Two 25 × 37 × 7 mm deep-groove bearings carry the elbow of a wafer robot, and this ring sets the distance between their inner rings on a 25 mm post. Their outer rings rest on both sides of a 4 mm land in the pulley, and a nut clamps the inner rings together through the ring. The joint must have no play, since a 0.5 kg load hangs 560 mm out and adds 2.75 N m to the arm's own weight; one is needed per robot, 300 a year.

Play is removed by length. The ring is nominally 4 mm long, like the land between the outer rings, and is ground slightly shorter until the nut draws the inner rings together and preloads the pair. Pressed this way, the contact lines spread apart at the post, which resists tilting better than the 11 mm between bearing centres suggests.

The outside is 28.6 mm, so the faces touch only the inner rings and never the seals or outer rings. The bore is 25.1 mm: it slides over the post and leaves the centring to the bearings. That gives a 1.75 mm wall.

I turn it from 303 tube and grind both faces, because they must be parallel or the bearings would be clamped askew.

The part in build123d (millimetres):

```python
"""Elbow spacer."""

from build123d import *

BOND = 0.05  # gap all round between the ring's bore and the post
PIVOT_BEARING = (25, 37, 7)
ELBOW_BEARING_ZS = (801.5, 812.5)


def inner_land(bearing):
    """The widest shoulder that touches only a bearing's inner ring."""
    return round(bearing[0] + 0.3 * (bearing[1] - bearing[0]), 1)


def tube(diameter, wall, length):
    with BuildPart() as length_of_tube:
        with BuildSketch():
            Circle(diameter / 2)
            Circle(diameter / 2 - wall, mode=Mode.SUBTRACT)
        extrude(amount=length)
    return length_of_tube.part


bearing = PIVOT_BEARING
heights = ELBOW_BEARING_ZS

bore, _, width = bearing

result = tube(inner_land(bearing), (inner_land(bearing) - bore) / 2 - BOND, heights[1] - heights[0] - width)
```
